Design the lug that holds the upper end of a linear actuator, which raises the head of a screeding robot. Two lugs stand 26 mm apart on the front face of a 40 mm square tube with 5 mm corner radii. The actuator's pin, 12 mm in a lined bush of 14 mm outside, lies 47 mm in front of that face and 28 mm above the tube's top. The actuator pulls or pushes with up to 6 kN on the pair, forward and between 5 and 32 degrees downward. A lid's skirt takes up the first 5 mm in front of the tube's face, from the tube's top upward. The place is hosed daily, and 400 lugs are needed a year.

Each lug takes 3 kN at an eye that sits forward of its root and above it, so the root is bent as well as pulled. I cut the lug from 8 mm S355 plate by laser and weld it to the tube.

The root is 30 mm high, the whole flat of the tube's face between its corner radii. With the actuator at its steepest the moment there is about 196 N m. On 8 x 30 mm that makes 163 MPa, and the pull adds about 11, half of what S355 bears.

From the root the outline runs in tangents to an eye of 16 mm radius, which leaves 9 mm of steel round the 14 mm bush hole. A step 9 mm deep above the root leaves room for the lid's skirt. The two holes are drilled and reamed in line after welding, because weld shrinkage would otherwise tilt the pin. The program draws them finished, at 14 mm; the laser cuts them at 13, to leave steel for that.

The part in OpenSCAD (millimetres):

```openscad
// Upper lift lug. The origin lies on the pin's axis, at one side of the plate; x runs back to the tube's face and y up.
// FRONT, TOP and LIFT_TOP place the tube's front face, its top and the pin in the whole robot.

$fn = 96;

TUBE = 40;
TUBE_R = 5;
FRONT = -125;
TOP = 822;
LIFT_TOP = [-172, 850];
LIFT_LUG_T = 8;
LIFT_PIN = 12;
WRAP = 2;
eps = 0.01;

// x of the tube's face, then the low and high ends of the root in y
root = [FRONT - LIFT_TOP[0], TOP - TUBE + TUBE_R - LIFT_TOP[1], TOP - TUBE_R - LIFT_TOP[1]];

module plate() {
    hull() {
        circle(r = 16);
        polygon([[root[0] - 22, root[1]], [root[0], root[1]], [root[0], root[2]]]);
    }
}

// room for the lid's skirt
module skirt_room(width = 9, top = 20, radius = 4) {
    left = root[0] - width;
    hull() {
        translate([left + radius, root[2] + radius])
            circle(r = radius);
        polygon([
            [left + radius, root[2]],
            [root[0] + eps, root[2]],
            [root[0] + eps, top],
            [left, top],
            [left, root[2] + radius]
        ]);
    }
}

linear_extrude(LIFT_LUG_T)
    difference() {
        plate();
        skirt_room();
        circle(d = LIFT_PIN + WRAP);
    }
```
